A small flying wing steers with a movable flap on each trailing edge; this is the left one. Measure from the inboard end of the hinge line: x outboard along it, y aft, z up.

- Opening in the wing: hinge line 496 mm long, swept back 14.4°. Its ends run parallel to flight, 480 mm apart.
- The wing's trailing edge passes 56 mm behind the hinge inboard and 49 mm outboard. The wing is about 11 mm thick at the hinge inboard and 9 mm outboard.
- The wing's face leans forward 14° toward the underside.
- A cloth strip 24 mm wide, centred on the joint, carries the flap from above.
- Travel: 20° each way. Air torque: 0.14 N m at 85 km/h.
- Control horn at x = 114: foot 24 × 24 × 2 mm, from y 7 to 31 underneath, its upper face at z = -7.5, with an upright fin 2 × 9 × 3 mm from y 11.
- Two 4.4 mm bosses pass down to the foot from a plate on top, at y 23, 7 mm either side of the horn.
- 3,000 a year.

The flap continues the wing's section, so it is moulded in the same kind of bead foam. That keeps it light behind the hinge.

Its front face leans back 14° toward the underside. With the wing's own 14°, the gap opens to 28°, so 20° of down travel leaves 8°. At the hinge line the gap is 1 mm, and the ends stand 1.5 mm clear of the wing. A shallow flat along the top front edge receives the cloth strip.

The horn's foot sits in a 24.4 mm square recess, with a slot for its fin. Two holes of about 4.8 mm let the bosses through, so the horn is clamped to the plate above instead of relying on the foam's surface.

Bare foam is soft in torsion, and the drive enters 114 mm from one end. Left bare, the outboard end would lag too much at speed. About 0.11 N m of the air torque falls on the 382 mm outboard of the horn, a mean of 54 N mm along it. Even with a shear modulus of 10 MPa, high for bead foam, and a torsion constant of about 4,000 mm⁴, holding full throw would wind the end by 54 × 382 / (10 × 4,000) = 0.52 rad, or 30°, against 20° of travel. The air would push that end back more than half way.

So the flap has a skin of polyester film, 0.075 mm thick without its glue, bonded all round and closed over the front face and the trailing edge. This tube is about 115 mm round and encloses about 300 mm², which gives a torsion constant of 4 × 300² × 0.075 / 115 = 235 mm⁴. With the film's shear modulus of about 1,500 MPa, the wind-up is 54 × 382 / (1,500 × 235) = 0.06 rad, or about 3°, even without the foam's help.

The film goes on before the horn and the cloth strip. It does not stretch into the corners of the horn's recess, which is about 2 mm deep, so there it is slit from corner to corner and its four flaps are folded in and glued down. The horn's foot is glued over them and bridges the slits. Elsewhere the film is pierced only for the bosses, and the foot and the plate clamp it on both faces. It takes less than 0.1 mm of the gap at the hinge line. It also adds about 6 g to some 5 g of foam, so the lag that is left is to be tested at 85 km/h, and flutter with it. The model below shows the foam; the film is too thin to draw.

The model, in CadQuery:

```python
"""Left elevon, drawn in its place on the aircraft: x is outboard from the middle, y aft from the nose and z up from the floor.
The brief's datum is HINGE_ROOT. HINGE has the brief's directions, with its origin on the hinge line at the horn (the brief's x = 114)."""

import math
import cadquery as cq

JOINT_X, RIB_WIDTH = 211, 5  # plane in which the root ribs meet
WING_X = JOINT_X + RIB_WIDTH
DRAFT = 2  # of the foam pieces
STATIONS = [(1 - math.cos(k * math.pi / 8)) / 2 for k in range(1, 8)]  # shares of the chord
ROOT_TOP, ROOT_BOTTOM = (99, 111, 112, 100, 86, 80, 83), (76, 70, 66, 64, 66, 71, 78)  # reflexed root section
GLUE_GAP = 0.2
ROOT_LE, ROOT_TE, SWEEP = (258, 85), (686, 82), 26  # y, z
CURL_X, TIP_LE_Z, TIP_TE_Z = 1005, 82, 78
BREAK_X, BREAK_TE, TE_SWEEP = 520, 721, 13.5  # the trailing edge is a curve inside the break and straight outside
TE_THICK = 3
PANEL_TOP, PANEL_BOTTOM = (3.0, 5.6, 6.7, 5.6, 3.3, 1.5), (-1.9, -3.0, -3.4, -3.0, -2.3, -1.5)  # % of the chord
PANEL_STEP = 16
PANEL_ROWS = [*range(WING_X, CURL_X - PANEL_STEP, PANEL_STEP), CURL_X]
CURL_ROWS = [  # leading point, trailing point, roll, thickness against the panel's
    ((1017, 649, 84), (1017, 841, 79), 20, 1.03), ((1028, 661, 90), (1027, 847, 82), 40, 1.12),
    ((1036, 678, 99), (1034, 855, 87), 60, 1.24), ((1041, 699, 111), (1038, 865, 94), 80, 1.35)]
HINGE_ROOT, HINGE_TIP = cq.Vector(BREAK_X, 663, 86.7), cq.Vector(1000, 786, 83.8)
HINGE_GAP = 1
HINGE_BEVEL = 14
END_GAP = 1.5
TAPE_WIDTH = 24
TAPE_SLOPE = -7
HORN_X = 630
HORN_T = 2
HORN_SEAT = -7.5
HORN_FOOT = (24, 7, 31)
HORN_FIN = (11, 20, 3)
HORN_PLATE_Y = 23
HORN_SCREWS = (-7, 7)
HORN_BOSS = 4.4
HINGE_WAY = (HINGE_TIP - HINGE_ROOT).normalized()
HINGE_UP = cq.Vector(0, 0, 1) - HINGE_WAY * HINGE_WAY.z
HINGE = cq.Location(cq.Plane(HINGE_ROOT + HINGE_WAY * ((HORN_X - HINGE_ROOT.x) / HINGE_WAY.x), HINGE_WAY, HINGE_UP))
HINGE_LENGTH = (HINGE_TIP - HINGE_ROOT).Length
HINGE_TAPE = (cq.Location(cq.Plane((HINGE_ROOT + HINGE_TIP) * 0.5, HINGE_WAY, HINGE_UP))
              * cq.Location((0, 0, 0), (1, 0, 0), TAPE_SLOPE))


def rolled(lead, trail, roll):
    """The direction of thickness of a section that is rolled up toward the winglet."""
    chord = (cq.Vector(trail) - cq.Vector(lead)).normalized()
    up = cq.Vector(-math.sin(math.radians(roll)), 0, math.cos(math.radians(roll)))
    return (up - chord * up.dot(chord)).normalized()


def prism(width, length, radius, narrow, wide, x=0, y=0, draft=DRAFT, true=None):
    """A drafted oblong prism from the height narrow to the height wide, which has the given size at the height true."""
    grow = abs(wide - (narrow if true is None else true)) * math.tan(math.radians(draft))
    rim = cq.Sketch().rect(width + 2 * grow, length + 2 * grow).vertices().fillet(radius + grow)
    plane = cq.Plane(origin=(x, y, wide), xDir=(1, 0, 0), normal=(0, 0, narrow - wide))
    return cq.Workplane(plane).placeSketch(rim).extrude(abs(wide - narrow), taper=draft).val()


def cone(diameter, narrow, wide, x=0, y=0, draft=DRAFT):
    """A drafted pin of that diameter at the height narrow."""
    depth = abs(wide - narrow)
    return cq.Solid.makeCone(diameter / 2, diameter / 2 + depth * math.tan(math.radians(draft)), depth,
                             cq.Vector(x, y, narrow), cq.Vector(0, 0, wide - narrow))


def faired(rows):
    """Rows of points, with a further row on a fair curve between each two."""
    ends = [[a * 3 - b * 3 + c for a, b, c in zip(*three)] for three in (rows[:3], rows[:-4:-1])]
    wide, out = [ends[0], *rows, ends[1]], [rows[0]]
    for four in zip(wide, wide[1:], wide[2:], wide[3:]):
        out += [[((b + c) * 9 - a - d) * (1 / 16) for a, b, c, d in zip(*four)], four[2]]
    return out


def foil_points(lead, trail, up, top, bottom, edge=TE_THICK):
    """Round a section from the top of its trailing edge to the bottom; top and bottom are heights from the chord."""
    lead, trail = cq.Vector(lead), cq.Vector(trail)
    upper, lower = ([lead + (trail - lead) * u + up * h for u, h in zip(STATIONS, heights)] for heights in (top, bottom))
    return [trail + up * (edge / 2), *upper[::-1], lead, *lower, trail - up * (edge / 2)]


def foil(points):
    """The section through those points: one curve round the nose, and a blunt trailing edge."""
    steps = [math.sqrt(u) for u in (*STATIONS[:6], 1)]
    curve = cq.Edge.makeSpline(points, parameters=[*(-s for s in steps[::-1]), 0, *steps])
    return cq.Wire.assembleEdges([curve, cq.Edge.makeLine(points[-1], points[0])])


def leading_y(x):
    return ROOT_LE[0] + (x - WING_X) * math.tan(math.radians(SWEEP))


def root_heights(heights):
    return [z - ROOT_LE[1] - (ROOT_TE[1] - ROOT_LE[1]) * u for z, u in zip(heights[:6], STATIONS)]


def wing_rows():
    """The points of each section, from the root to the winglet's seat."""
    rows = []
    for x in PANEL_ROWS:
        share, inner = (x - WING_X) / (CURL_X - WING_X), min((x - WING_X) / (BREAK_X - WING_X), 1)
        trailing_y = ROOT_TE[0] + (BREAK_TE - ROOT_TE[0]) * inner ** 2 + max(x - BREAK_X, 0) * math.tan(math.radians(TE_SWEEP))
        chord, blend = trailing_y - leading_y(x), 1 - (1 - inner) ** 2
        top, bottom = ([chord * ((1 - blend) * r / (ROOT_TE[0] - ROOT_LE[0]) + blend * p / 100) for r, p in zip(root_heights(root), panel)]
                       for root, panel in ((ROOT_TOP, PANEL_TOP), (ROOT_BOTTOM, PANEL_BOTTOM)))
        rows.append(foil_points((x, leading_y(x), ROOT_LE[1] + (TIP_LE_Z - ROOT_LE[1]) * share),
                                (x, trailing_y, ROOT_TE[1] + (TIP_TE_Z - ROOT_TE[1]) * share), cq.Vector(0, 0, 1), top, bottom))
    for lead, trail, roll, full in CURL_ROWS:
        size = (cq.Vector(trail) - cq.Vector(lead)).Length * full / 100
        rows.append(foil_points(lead, trail, rolled(lead, trail, roll), [size * p for p in PANEL_TOP], [size * p for p in PANEL_BOTTOM]))
    flat = len(PANEL_ROWS) - 1
    return [*rows[:flat], *faired(rows)[2 * flat:]]


def wing_skin():
    return cq.Solid.makeLoft([foil(row) for row in wing_rows()])


def elevon_bounds(end_gap):
    """What lies behind the hinge, between the elevon's ends."""
    lean = math.tan(math.radians(HINGE_BEVEL))
    front = [(HINGE_GAP / 2 - lean * z, z) for z in (1, -25)]
    bevel = cq.Workplane("YZ").polyline([*front, (140, -25), (140, 1)]).close().extrude(500, both=True)
    ends = prism(HINGE_TIP.x - HINGE_ROOT.x - 2 * end_gap, 400, 5, 50, 110,
                 x=(HINGE_ROOT.x + HINGE_TIP.x) / 2, y=750, draft=1, true=83)
    return cq.Workplane(obj=bevel.val().moved(HINGE)).intersect(cq.Workplane(obj=ends))


def tape_seat():
    return prism(HINGE_LENGTH + 8, TAPE_WIDTH + 1, 1, 0, 4).moved(HINGE_TAPE)


def horn_seat():
    width, front, rear = HORN_FOOT
    fin_front, fin_rear, fin_height = HORN_FIN
    foot = prism(width + 2 * GLUE_GAP, rear - front + 2 * GLUE_GAP, 0.3, HORN_SEAT, -16, y=(front + rear) / 2)
    fin = prism(HORN_T + GLUE_GAP, fin_rear - fin_front + GLUE_GAP, 0.2, HORN_SEAT + fin_height + 0.1, -12, y=(fin_front + fin_rear) / 2)
    return [foot.moved(HINGE), fin.moved(HINGE)]


def horn_holes():
    """For the bosses of the horn's plate."""
    return [cone(HORN_BOSS + 2 * GLUE_GAP, HORN_SEAT - 0.5, 2, x, HORN_PLATE_Y, 1).moved(HINGE) for x in HORN_SCREWS]


# the foam; its skin of 0.075 polyester film is bonded on afterwards and not drawn
flap = elevon_bounds(END_GAP).intersect(cq.Workplane(obj=wing_skin()))
for pocket in (tape_seat(), *horn_seat(), *horn_holes()):
    flap = flap.cut(cq.Workplane(obj=pocket))

result = flap
```
